Each drive wheel sits on a sprung arm that rocks about a cross axis, 8.5 degrees down and 6 up. Design the pin on that axis.

Measured along the axis from the arm's outboard face: the arm's two sides are 3 mm thick, with 10 mm reamed holes, and its inboard face lies at 52 mm. Between the sides sits a fixed block with two bronze bushes, bored 10 mm.

When a wheel rides up onto its rubber buffer and carries the whole robot, the arm's inboard side presses on the pin with about 720 N and its outboard side with 280 N the other way, because the wheel stands further out. Water from mopping reaches it. A mechanic must be able to draw it outboard with the robot on its back, because the whole drive unit hangs on it. Even with the wheel at its lowest, the arm's spring pushes the arm away from the robot's chassis with about 110 N. Twenty a year.

The worse side puts 720 N on a 9.93 mm section, or 720 / 77 = 9 MPa of shear, so the reamed holes set the diameter and strength does not. The pin is turned to 9.93 mm, which leaves 0.07 mm to slide and rock in 10 mm bores.

C45 bar gives a harder partner for the bronze than mild steel, and blacking gives light protection from damp, but only while it holds oil. Mop water washes that out, so the pin goes in greased and is greased again at each service.

A 16 x 3 mm head stops it against the arm's outboard face. The shank is 57 mm long, 5 mm more than the arm is wide. In that length is an 8 mm groove for a standard spring clip, starting 52.6 mm from the head, so the clip has 0.6 mm of play and never pinches the arm. With the clip off, the pin draws out by its head, but only once the spring's 110 N is taken off it; otherwise it binds, and the arm jumps as the pin leaves. So a helper first presses the arm toward the chassis at the spring, holds the drive unit while the pin is drawn, and then lets it out slowly, about 11 mm, until the spring is slack. The tip has a 0.6 mm chamfer to find the second bush.

CAD program (OpenSCAD, mm):

```openscad
// Pivot pin. z = 0 is the arm's outboard face, under the head, and the shank runs inboard to -z; SWING_IN and SWING_OUT are the arm's faces, from the robot's middle.

$fn = 96;

SWING_IN = 159;
SWING_OUT = 211;
PIVOT_D = 10;
PIN_HEAD = [16, 3];
PIN_L = 57;
CLIP_GROOVE_D = 8;  // DIN 6799 8
CLIP_T = 1;

PIN_R = PIVOT_D / 2 - 0.035;
PIN_GROOVE = SWING_IN - SWING_OUT - 0.6;
PIN_PROFILE = [
    [PIN_R - 0.6, -PIN_L],
    [PIN_R, -PIN_L + 0.6],
    [PIN_R, 0],
    [PIN_HEAD[0] / 2, 0],
    [PIN_HEAD[0] / 2, PIN_HEAD[1]]
];

// The groove of a DIN 6799 8 clip, below that height.
module clip_groove(top) {
    rotate_extrude()
        translate([CLIP_GROOVE_D / 2, top - CLIP_T - 0.05])
            square([10 - CLIP_GROOVE_D / 2, CLIP_T + 0.05]);
}

difference() {
    rotate_extrude()
        polygon(concat([[0, -PIN_L]], PIN_PROFILE, [[0, PIN_HEAD[1]]]));
    clip_groove(PIN_GROOVE);
}
```
